A 220 g display module is held against its housing by two steel straps across its back. Between each strap and the module we need a soft piece that takes up tolerance and stops rattling.

The module's back is flat where the strap crosses it, and 100 mm long in the strap's direction. The strap is 14 mm wide, with about 106 mm of flat between its bends. Nominal gap between the two faces: 1.4 mm, and it may vary by a few tenths. The piece must stay on the strap while the strap is being fitted from behind. It sits inside a dry instrument housing, near room temperature. Quantity: 4,000 a year, two in each instrument.

The gap varies, so the pad has to be much softer than the display and thicker than the gap. I use self-adhesive foam, 2 mm thick. At the nominal 1.4 mm it is squeezed by 30%. If the gap opens by 0.3 mm, 15% is left and the module is still held.

The pad is 12 mm wide on a 14 mm strap, so 1 mm of steel shows at each side and a slightly crooked pad doesn't hang over. At 92 mm it stops 4 mm short of each edge of the module and keeps off the strap's bends. That long strip spreads the force over the module's back.

A steel-rule die cuts it from the roll. The corners have a 2 mm radius, so they don't lift as easily as sharp ones.

The part in CadQuery (millimetres):

```python
"""Display pad. Drawn before its strap squeezes it against the display"""

import cadquery as cq

FOAM = (12, 92, 2)

result = cq.Workplane("XY").rect(*FOAM[:2]).extrude(FOAM[2]).edges("|Z").fillet(2)
```
